Two oil-filled containers on an underwater vehicle share one body design: the hydraulic reservoir, which needs at least 9 litres, and the housing of a transformer 230 mm across and 150 mm high. So we need two a year.

Both ends are closed by caps of 274 mm diameter. Each cap has a spigot of 249.9 mm, 30 mm long, with two O-rings of 5.3 mm cord in grooves 241.5 mm in diameter. Four M6 screws on a 262 mm circle hold it.

The body lies level in two cradles cut for 274 mm, each 20 mm wide and 180 mm apart between centres, under U-bolts. Air must be able to leave at the top through an M10 x 1 plug.

The oil stays 0.35 bar above the sea and vents at 1 bar. Sea water outside, to 200 m.

Inside and outside pressure nearly cancel, so the caps decide the wall, not the depth. At 1 bar the hoop stress is only 0.1 x 250 / (2 x 12) = 1 MPa.

Drawn 6061 tube, 274 mm outside with a 248 mm bore, fits the cradles as it comes. It is sawn to 280 mm; apart from the bleed port, only the ends are machined. Between the spigots that leaves 220 mm, or 10.6 litres, and room for the transformer.

Each end is bored to 250 mm for 33 mm, which squeezes the O-rings by a fifth. A cone from 253 mm leads them in, so that the edge doesn't cut them. The M6 threads are 14 mm deep in the end faces. At 1 bar each screw carries about 4.9 kN / 4 = 1.2 kN.

The bleed port sits halfway along, clear of both cradles, with a flat spot for the plug's seal. Hard anodising protects the tube.

The part in FreeCAD (millimetres):

```python
"""Oil tube: z runs along it from one end face; as it lies in its cradles, +Y, the bleed port's side, is up."""

import math
import FreeCAD as App
import Part
from FreeCAD import Vector

Y = Vector(0, 1, 0)
Z = Vector(0, 0, 1)
METRIC = {6: 1}  # pitch
TINY_PORT = 10
SPOT_D, SPOT_DEPTH = {TINY_PORT: 17}, 1.2  # the flat that a fitting seals on, where the wall is round
CAN_D, CAN_BORE, CAN_SEAT = 274, 248, 250
CAN_R = CAN_D / 2
CAN_MOUTH, CAN_LEAD_IN = 253, 4  # a cone of 20 degrees that takes the O-rings in
SHORT_CAN_L = 280
CAP_SPIGOT = 30
CAP_PCD = 262


def tapped(at, along, d, depth):
    """The room of a blind tapped hole, which ends in its drill's point."""
    pitch = METRIC[d]
    r, tip, deep = d / 2, (d - pitch) / 2, depth + 2 * pitch
    rows = [(0, -0.5), (r, -0.5), (r, depth), (tip, depth), (tip, deep), (0, deep + 0.6 * tip)]
    hole = turn([(2 * x, z) for x, z in rows])
    hole.Placement = App.Placement(at, App.Rotation(Z, along))
    return hole


def round_port(at, out, wall, d=TINY_PORT):
    """A port in a round wall: spot face, and the thread that runs through."""
    seat, left = at - out * SPOT_DEPTH, wall - SPOT_DEPTH + 1
    face = rod(at + out, out * -1, SPOT_D[d], SPOT_DEPTH + 1)
    thread = rod(seat + out * 0.5, out * -1, d, left + 1)
    return [face, thread]


def rod(at, along, d, length):
    return Part.makeCylinder(d / 2, length, at, along)


def polar(r, degrees, z=0):
    return Vector(r * math.cos(math.radians(degrees)), r * math.sin(math.radians(degrees)), z)


def circle_of(d, count, z=0, first=0):
    return [polar(d / 2, first + 360 * k / count, z) for k in range(count)]


def half_section(rows):
    """Points of a turned outline whose rows are (diameter, z) or (diameter, z, chamfer)."""
    corners, points = [Vector(row[0] / 2, 0, row[1]) for row in rows], []
    for k, row in enumerate(rows):
        near = (corners[k - 1], corners[(k + 1) % len(rows)])
        points += [corners[k] + (other - corners[k]).normalize() * row[2] for other in near] if len(row) > 2 else [corners[k]]
    return points


def turn(rows):
    """Revolves a turned outline about z."""
    points = half_section(rows)
    half = Part.Face(Part.makePolygon(points + [points[0]]))
    return half.revolve(Vector(0, 0, 0), Z, 360)


def can_rows(length):
    seat = CAP_SPIGOT + 3
    inside = [(CAN_MOUTH, 0), (CAN_SEAT, CAN_LEAD_IN), (CAN_SEAT, seat), (CAN_BORE, seat + 2)]
    return [(CAN_D, 0, 1), (CAN_D, length, 1), *[(d, length - z) for d, z in inside], *reversed(inside)]


def can_holes(length):
    return [tapped(p, way, 6, 14) for z, way in ((0, Z), (length, Z * -1)) for p in circle_of(CAP_PCD, 4, z, 45)]


CAN_BLEED = round_port(Vector(0, CAN_R, SHORT_CAN_L / 2), Y, (CAN_D - CAN_BORE) / 2)
rows = can_rows(SHORT_CAN_L)
holes = can_holes(SHORT_CAN_L) + CAN_BLEED

piece = turn(rows)
for hole in holes:
    piece = piece.cut(hole)

result = piece
Part.show(result)
```
